A small toy robot drives on two rear wheels and rests in front on one roller; design that roller. Its job is to roll when the toy drives straight and to slide sideways, with little drag, when it spins on the spot.

Datum is the roller's centre. A fixed steel pin, 2 mm across, runs through it crosswise, 6 above the floor. The pin's supports leave 7.6 between them. The opening in the chassis below is 13 long, and the cover stands 7 above the pin's axis.

It carries 1.8 N in use at up to 0.21 m/s, and 32 N when somebody presses on the toy's head. Floors are hard and indoors, with tile joints, dust and hair. 100,000 pieces a year.

Sliding on the floor and running dry on a steel pin both ask for acetal, so roller and bearing are one moulding without a bush.

The diameter follows from the pin's height: 12 mm. The tread is crowned, from 12 mm in the middle to 9.6 at its edges. It touches the floor on a narrow band, slides round in a turn and rides over joints instead of catching an edge.

The hub is 7 mm long, which leaves 0.6 mm of end play, and the 6.4 mm rim stays clear of the supports. The 2.2 mm bore runs freely on the pin. Between hub and rim I thin the roller to a 1.5 mm web on its middle plane, to save material and avoid a thick lump. The crown still leaves the rim 2.1 mm thick beside the web and 0.9 at its edges, but this is the same all round, so that it cools round. It is gated round the bore, which keeps the tread free of a gate mark.

CAD program (build123d, mm):

```python
"""Idler, about its centre. Its axis is z here; in the toy it lies level and crosswise."""

from build123d import *

PLAY = 0.1  # a side, between bore and pin
IDLER_D = 12
IDLER_W = 7
IDLER_CROWN = 1.2
PIN_D = 2

with BuildPart() as idler:
    with BuildSketch(Plane.XZ) as outline:
        with BuildLine():
            bore, hub, rim_in, half = PIN_D / 2 + PLAY, 2.2, IDLER_D / 2 - IDLER_CROWN - 0.9, IDLER_W / 2
            side = [(bore, half), (hub, half), (hub + 0.1, 0.75), (rim_in - 0.1, 0.75), (rim_in, half - 0.3), (IDLER_D / 2 - IDLER_CROWN, half - 0.3)]
            Polyline(*side[::-1], *[(r, -z) for r, z in side])
            ThreePointArc(side[-1], (IDLER_D / 2, 0), (side[-1][0], -side[-1][1]))  # crowned, so that it slides round in a turn and over a floor's joints
        make_face()
    revolve(axis=Axis.Z)

result = idler.part
```
